This plate is the floor of an indoor delivery robot, 60 kg laden. Datum: midway between the drive wheels; x across, y rearward, mm.
- Through it move tyres, 165 × 46 at (±185, 0), and their carriers, 48 × 47 at (±132, 0), 12 up and 18 down; 3 mm rods at x ±94; motor leads at (±76, 6).
- Bumper fingers, 10 × 9 at (±156, ±150), move 8 inward, 2 outward and 2 sideways.
- M6: castors, 45 squares about (±110, ±165); posts (±162, ±122); guides (±132, ±35), adjustable.
- M4, from one side: (±116, −199/−67/85/199), (±71, 108/168), (±21, ±209/±231), (±42, ±232), (±198, ±114), (±55, −176/−76), (±76, −47/−24).
- M3: board, 68 × 46 about (0, 2); switches (171, −160.8), (149, −170.8), (−141, −160.8), (−163, −170.8), repeated half a turn round.
- One castor: up to 300 N.
- Surrounding shell: 474 × 504 inside.
- Hands and cables touch its edges. 2,000 a year.

Most of the base bolts to this plate, so it needs threads and stiffness more than lightness, and weight this low steadies the robot. I take 4 mm S235, laser cut and powder coated. A castor sits 67 mm from its post, and its wheel can trail 22 mm farther out: 300 N × 89 mm over a strip about 70 mm wide gives 26,700 / (70 × 4² / 6) = 143 MPa at the post. The 16 × 22 mm window for the bumper finger cuts about 25 mm out of that strip, 20 mm before the post: 300 N × 69 mm / (45 × 4² / 6) = 173 MPa, the highest, and about three quarters of the 235 MPa yield.

M4 and M3 holes are tapped straight into the 4 mm. The castors get 8.7 mm holes for M6 clinch nuts, and the board gets 4.2 mm holes for pressed standoffs. The guides have 6.6 mm holes, so the carriers can set them before they are tightened.

The tyre windows are 58 × 175 mm, which leaves 6 mm at the sides and 5 mm at the ends. They run into the carrier windows, 50 mm long, and those into the openings for the leads. Outline and windows get a 0.4 mm chamfer on both faces, for hands and cables. The outline, 460 × 490 mm, stays 7 mm inside the shell.

The model, in CadQuery:

```python
"""Bottom plate. x and y are the brief's; z = 0 is the ground, 84 mm below the plate."""

import math
import cadquery as cq

BASE_PLAN = (240, 255, 300, 178, 900)
PARTING_LEAN = 20  # the outline follows the surrounding shell, which parts at y = 0; each flank's arc is widest this far past there, for the shell's draft
PLATE_Z = (84, 88)
CASTOR_AT = (110, 165)
CASTOR_HOLES = 45
NOSE_PLATE_Y = -220
NOSE_HOLES = (42, 22)
POST_AT = (162, 122)
RAIL_AT = (55, -126)
RAIL_HOLES = [(0, -50), (0, 50)]
HAT_SCREW_X = 116
GUARD_ROWS, SHELF_ROWS = (-199, -67), (85, 199)
DRIVER_Y = 138
DRIVER_HOLES = (142, 60)
BRAKE_BOARD, BRAKE_AT = (78, 56), (0, 2)
BOARD_EDGE = 5
BUMPER_TRAVEL = 8
NOSE_GUIDE = (42, -232)
WING_GUIDE = (198, -114)
BUMPER_GUIDES = [(side * x, y) for x, y in (NOSE_GUIDE, WING_GUIDE) for side in (-1, 1)]
FINGER = (10, 3)
FINGER_RIB = (2.6, 8)
FINGER_X = 156
FINGER_Y = -154
SWITCH_HOLES = [(-11, -5), (11, 5)]
SWITCH_TIP = 4
SWITCH_REACH = 14
SWITCH_PRESS = 2.2
TRACK, TYRE_D, TYRE_W = 370, 165, 46
GUIDE_X = 132
GUIDE_Y = 35
STEM_W = 44
BAR_Z = 100
BAR_ARM = 38
BAR_ARM_X = 94
BAR_BLOCK_X = 76
BAR_BLOCK_HOLES = [(0, -11.5), (0, 11.5)]
BAR_SLIDE = 5
CLINCH = {4: (5.4, 7.9, 2), 5: (6.4, 8.7, 2), 6: (8.7, 11, 4)}  # hole, body and height of each clinch nut
EDGE_BREAK = 0.4


def corners(x, y, at=(0, 0)):
    return [(at[0] + i * x, at[1] + j * y) for j in (-1, 1) for i in (-1, 1)]


def pattern(pitch, at=(0, 0)):
    return corners(pitch[0] / 2, pitch[1] / 2, at)


def board_holes(size, at=(0, 0)):
    return corners(size[0] / 2 - BOARD_EDGE, size[1] / 2 - BOARD_EDGE, at)


def level(z):
    return cq.Workplane("XY", origin=(0, 0, z))


def base_sizes(inset):
    return [size - inset for size in BASE_PLAN]


def plan(workplane, a, b, front, corner, flank):
    """Tangent arcs ahead of y = 0, and their mirror image behind it."""
    b += PARTING_LEAN
    side, nose = cq.Vector(a - flank, 0), cq.Vector(0, b - front)
    apart, way = (nose - side).Length, (nose - side).normalized()
    along = ((flank - corner) ** 2 - (front - corner) ** 2 + apart**2) / (2 * apart)
    centre = side + way * along + cq.Vector(-way.y, way.x) * math.sqrt((flank - corner) ** 2 - along**2)
    p, q = (centre + (centre - c).normalized() * corner for c in (side, nose))
    mid = centre + ((p + q) * 0.5 - centre).normalized() * corner

    def on_flank(y):
        return cq.Vector(a - flank + math.sqrt(flank**2 - y**2), y)

    def at(v, i, j):
        return (v.x * i, (v.y - PARTING_LEAN) * j)

    parting, flank_mid = on_flank(PARTING_LEAN), on_flank((PARTING_LEAN + p.y) / 2)
    tip = cq.Vector(0, b)
    outline = workplane.moveTo(*at(parting, 1, 1))
    for i in (1, -1):
        outline = (
            outline.threePointArc(at(flank_mid, i, i), at(p, i, i))
            .threePointArc(at(mid, i, i), at(q, i, i))
            .threePointArc(at(tip, i, i), at(q, -i, i))
            .threePointArc(at(mid, -i, i), at(p, -i, i))
            .threePointArc(at(flank_mid, -i, i), at(parting, -i, i))
        )
    return outline.close()


CASTORS = corners(*CASTOR_AT)
CASTOR_SCREWS = [p for at in CASTORS for p in pattern((CASTOR_HOLES, CASTOR_HOLES), at)]
POSTS = corners(*POST_AT)
GUIDES = [(side * GUIDE_X, y) for side in (1, -1) for y in (-GUIDE_Y, GUIDE_Y)]
GUARD_SCREWS, SHELF_SCREWS = ([(side * HAT_SCREW_X, y) for side in (-1, 1) for y in rows] for rows in (GUARD_ROWS, SHELF_ROWS))
BRAKE_STANDOFFS = board_holes(BRAKE_BOARD, BRAKE_AT)
NOSE_SCREWS = [p for end in (1, -1) for p in pattern(NOSE_HOLES, (0, end * NOSE_PLATE_Y))]
BAR_BLOCKS = [cq.Location((side * BAR_BLOCK_X, BAR_SLIDE / 2 - BAR_ARM, BAR_Z)) for side in (1, -1)]
RAILS = [cq.Location((side * RAIL_AT[0], RAIL_AT[1], PLATE_Z[1])) for side in (-1, 1)]
BUMPER_SWITCHES = [
    cq.Location((0, 0, 0), (0, 0, turn)) * cq.Location((x + SWITCH_TIP, FINGER_Y - SWITCH_REACH + SWITCH_PRESS, PLATE_Z[1]), (0, 0, 180))
    for turn in (0, 180)
    for x in (-FINGER_X, FINGER_X)
]


def spots(places, points):
    """Where points of a piece lie in plan at each of its places."""
    return [(place * cq.Location((x, y, 0))).toTuple()[0][:2] for place in places for x, y in points]


def windows(width, height, radius, centres):
    """Rounded rectangles through the plate's thickness."""
    return (
        level(PLATE_Z[0])
        .pushPoints(centres)
        .rect(width, height)
        .extrude(PLATE_Z[1] - PLATE_Z[0])
        .edges("|Z")
        .fillet(radius)
    )


chamfered = True

plate = (
    plan(level(PLATE_Z[0]), *base_sizes(10))
    .extrude(PLATE_Z[1] - PLATE_Z[0])
    .cut(windows(TYRE_W + 12, TYRE_D + 10, 5, [(-TRACK / 2, 0), (TRACK / 2, 0)]))
    # carriers and the arms of the anti-roll bar
    .cut(windows(2 * (GUIDE_X - BAR_ARM_X + 8), STEM_W + 6, 5, [(-GUIDE_X, 0), (GUIDE_X, 0)]))
    # motor leads
    .cut(windows(40, STEM_W - 6, 8, [(-BAR_BLOCK_X, 6), (BAR_BLOCK_X, 6)]))
    .cut(windows(
        FINGER[0] + 6, FINGER_RIB[1] + BUMPER_TRAVEL + 6, 2,
        corners(FINGER_X, FINGER_Y + (FINGER_RIB[1] + BUMPER_TRAVEL - 1) / 2),
    ))
)
if chamfered:  # hands and motor leads meet the outline and the windows
    plate = plate.faces("|Z").edges().chamfer(EDGE_BREAK)

# {diameter: centres}. Diameters of 3, 4, 5 and 6 are tapped.
holes = {
    CLINCH[6][0]: CASTOR_SCREWS,
    6.6: GUIDES,  # the carriers set the guides before these are tightened
    6.2: POSTS,
    4.2: BRAKE_STANDOFFS,
    4: GUARD_SCREWS + SHELF_SCREWS + pattern(DRIVER_HOLES, (0, DRIVER_Y)) + NOSE_SCREWS + [(x, end * y) for x, y in BUMPER_GUIDES for end in (1, -1)]
    + spots(BAR_BLOCKS, BAR_BLOCK_HOLES) + spots(RAILS, RAIL_HOLES),
    3: spots(BUMPER_SWITCHES, SWITCH_HOLES),
}
for d, centres in holes.items():
    plate = plate.faces(">Z").workplane(origin=(0, 0, PLATE_Z[1])).pushPoints(centres).hole(d)

result = plate
```
